- Carries the plugs of a measuring gantry under its drum and covers the wiring behind them.
- Datum: the corner where two floor beams meet; x runs along the main beam, y out from it. The drum's flat underside is 188 mm above the floor, the beams' underside 62 mm.
- Threads in the drum: M5 at (33, 18), (155, 18), (33, 54) and (130, 54); M6 for an earth screw at (102, 54).
- Connectors, facing away from the main beam: six D-subs of shell size A, mounted from the rear, with 40 x 15 mm plugs, and two round ones with M20 threads.
- A cable grip, 196 mm long, spans the inside at x 105. Its M5 end threads lie at y 41, 114 mm below the drum. Thirteen cables leave through it, downward.
- Load: plugs pushed and pulled by hand.
- One per machine, two machines a year.

A thin box with many cut-outs and no tooling budget points to folded sheet. I use 2 mm aluminium 5052-H32, which takes a 2 mm inside bend; 6061-T6 would tend to crack there. The laser cuts every opening in the flat.

The face is 200 x 126 mm. Its width leaves 196 mm inside, exactly the cable grip's length, so one screw through each side wall holds the grip. Its height brings the lower edge level with the beams. The six D-subs stand in two rows, 50 mm apart across and 40 mm down, which clears their plugs. The round sockets have a column of their own.

The top flange and both sides are 98 mm deep and end 4 mm short of the main beam. The top takes the four drum screws and the earth screw. Below, a 40 mm lip stiffens the face, and the rest stays open for the cables. The flanges stop 2 mm short of each bend's end, so the corners fold freely. The short lip is folded first.

CAD program (build123d, mm):

```python
"""Connector hood.

The part's origin is the middle of the face's outside: x runs along the main beam, y down, and z in toward that beam.
Places on the machine count from the drum's axis and the floor. The brief's corner lies there at x -55, y -50, and the brief's y runs the other way.
"""

from math import radians, tan
from typing import NamedTuple
from build123d import *

PITCH = {3: 0.5, 4: 0.7, 5: 0.8, 6: 1, 8: 1.25, 10: 1.5, 12: 1.75, 16: 2}
CLEAR = {3: 3.4, 4: 4.5, 5: 5.5, 6: 6.6, 8: 9, 10: 11, 16: 17}
BEAM_Z, BEAM_H = 62, 120
DECK_Z = BEAM_Z + BEAM_H
FACING = 2  # a seat on a weldment is faced this deep after welding
SEAT_PAD_T = 8
DRUM_Z = DECK_Z + SEAT_PAD_T - FACING
HOOD_SIZE, HOOD_DEPTH, HOOD_LIP, HOOD_T, HOOD_X, HOOD_Y = (200, 126), 98, 40, 2, 50, -152
HOOD_SCREWS = [(-22, -68), (100, -68), (-22, -104), (75, -104)]
GRIP_BAR = (HOOD_SIZE[0] - 2 * HOOD_T, 20, 10)
GRIP_Y = -86
GRIP_Z = 70
GRIP_END_SCREW = 4
DSUB_SPOTS = [(x, y) for y in (-26, 14) for x in (-26, 24, 74)]  # on the hood's face; y runs down
DSUB_CUT = (28.8, 11.4, 2)
DSUB_SLOT = 3.2
DSUB_SCREWS = 33.3
DSUB_SLANT = 10
POWER_SPOTS, POWER_M = [(-74, -20), (-74, 22)], 20
DRUM_EARTH = (47, -104)  # x and y inside the hood
UP, DOWN = (0, 0, 1), (0, 0, -1)


def facing(at, z_dir, x_dir=None):
    return Plane(at, x_dir=x_dir, z_dir=z_dir).location


def polygon(corners):
    """A sketch through corners; a third number rounds that corner."""
    with BuildSketch() as sketch:
        Polygon(*[c[:2] for c in corners], align=None)
        for x, y, radius in (c for c in corners if len(c) == 3):
            fillet(sketch.vertices().sort_by_distance((x, y, 0))[0], radius)
    return sketch.sketch


class Drilling(NamedTuple):
    """One hole: its mouth, its way in, and what is done to it."""

    at: tuple
    along: tuple
    d: float
    depth: float
    kind: str = "plain"  # plain, tap or ream
    blind: bool = False
    counterbore: tuple = None
    countersink: float = 0
    pitch: float = 0

    @property
    def drill(self):
        return round({"plain": self.d, "tap": self.d - self.pitch, "ream": self.d - 0.2}[self.kind] * 20) / 20

    @property
    def drilled(self):
        """Depth of the drill's full diameter."""
        return self.depth + self.blind * {"plain": 0, "tap": 3 * self.pitch, "ream": 0.6}[self.kind]


def holes(spots, z, d, depth, along=DOWN, **more):
    return [Drilling((x, y, z), along, d, depth, **more) for x, y in spots]


def cross(at, along, d, depth, tap=False, **more):
    return [Drilling(at, along, d, depth, **({"kind": "tap", "pitch": PITCH[d]} if tap else {}) | more)]


def drill(drillings):
    """Takes the holes out of the part that is being built."""
    tools = []
    for hole in drillings:
        r, tip = hole.d / 2, hole.drill / 2
        mouth = [(r, 0)]
        if hole.counterbore:
            mouth = [(hole.counterbore[0] / 2, 0), (hole.counterbore[0] / 2, hole.counterbore[1]), (r, hole.counterbore[1])]
        if hole.countersink:
            mouth = [(hole.countersink / 2, 0), (r, hole.countersink / 2 - r)]
        floor = [(0, hole.depth)]
        if hole.blind:
            floor = [(tip, hole.depth), (tip, hole.drilled)] * (hole.kind != "plain") + [(0, hole.drilled + tip / tan(radians(59)))]
        section = Face(Wire.make_polygon([(x, 0, z) for x, z in [(0, 0), *mouth, (r, hole.depth), *floor]]))
        tools.append(Solid.revolve(section, 360, Axis.Z).moved(facing(hole.at, hole.along)))
    if tools:
        add(tools, mode=Mode.SUBTRACT)


def oblong(x, y, radius=0):
    """A rectangle between two x and two y."""
    return polygon([(a, b, radius)[: 3 if radius else 2] for a, b in ((x[0], y[0]), (x[1], y[0]), (x[1], y[1]), (x[0], y[1]))])


def centred(w, h, radius=0):
    return oblong((-w / 2, w / 2), (-h / 2, h / 2), radius)


def disc(d, at=(0, 0)):
    with BuildSketch() as sketch:
        with Locations(at):
            Circle(d / 2)
    return sketch.sketch


def seen_from(place, drillings):
    """Holes that are given in the frame round a piece, in the piece's own coordinates."""
    plane = Plane(place)
    local = lambda point: Vector(plane.to_local_coords(Vector(point)))
    return [h._replace(at=tuple(local(h.at)), along=tuple(local(Vector(h.at) + Vector(h.along)) - local(h.at))) for h in drillings]


def dee(size, grow=0):
    """The outline of a D-sub shell, with its wide side toward -y."""
    w, h, radius = size
    narrow = w / 2 - h * tan(radians(DSUB_SLANT))
    with BuildSketch() as outline:
        add(polygon([(-w / 2, -h / 2, radius), (w / 2, -h / 2, radius), (narrow, h / 2, radius), (-narrow, h / 2, radius)]))
        if grow:
            offset(amount=grow)
    return outline.sketch


HOOD = facing((HOOD_X, HOOD_Y, DRUM_Z - HOOD_SIZE[1] / 2), (0, 1, 0), (1, 0, 0))
GRIP_ENDS = [facing((HOOD_X + side * HOOD_SIZE[0] / 2, GRIP_Y - GRIP_BAR[2] / 2, GRIP_Z + GRIP_END_SCREW), (side, 0, 0)) for side in (-1, 1)]
HOOD_FACE = [size - 4 * HOOD_T for size in HOOD_SIZE]  # the flat between the bends
HOOD_FLANGES = [(0, HOOD_DEPTH), (90, HOOD_LIP), (180, HOOD_DEPTH), (270, HOOD_DEPTH)]  # way and depth: right, bottom, left, top
HOOD_RELIEF = HOOD_T
HOOD_CUTS = [Pos(spot) * (dee(DSUB_CUT) + SlotCenterToCenter(DSUB_SCREWS, DSUB_SLOT)) for spot in DSUB_SPOTS] + [disc(POWER_M + 0.4, spot) for spot in POWER_SPOTS]
HOOD_HOLES = seen_from(HOOD, holes(HOOD_SCREWS, DRUM_Z, CLEAR[5], HOOD_T) + holes([DRUM_EARTH], DRUM_Z, CLEAR[6], HOOD_T))
HOOD_SIDE_HOLES = seen_from(HOOD, [h for end in GRIP_ENDS for h in cross(tuple(end.position), tuple(-Plane(end).z_dir), CLEAR[5], HOOD_T)])

with BuildPart() as part:
    extrude(centred(*HOOD_FACE), HOOD_T, dir=UP)
    for way, depth in HOOD_FLANGES:
        out, along = HOOD_FACE[:: -1 if way % 180 else 1]
        x, t = out / 2, HOOD_T
        with BuildSketch(Plane.XZ.rotated((0, 0, way))):
            with BuildLine():
                RadiusArc((x, 0), (x + 2 * t, 2 * t), -2 * t)
                Polyline((x + 2 * t, 2 * t), (x + 2 * t, depth), (x + t, depth), (x + t, 2 * t))
                RadiusArc((x + t, 2 * t), (x, t), t)
                Line((x, t), (x, 0))
            make_face()
        extrude(amount=along / 2 - HOOD_RELIEF, both=True)
    for window in HOOD_CUTS:
        extrude(window, HOOD_T, dir=UP, mode=Mode.SUBTRACT)
    drill(HOOD_HOLES + HOOD_SIDE_HOLES)

result = part.part
```
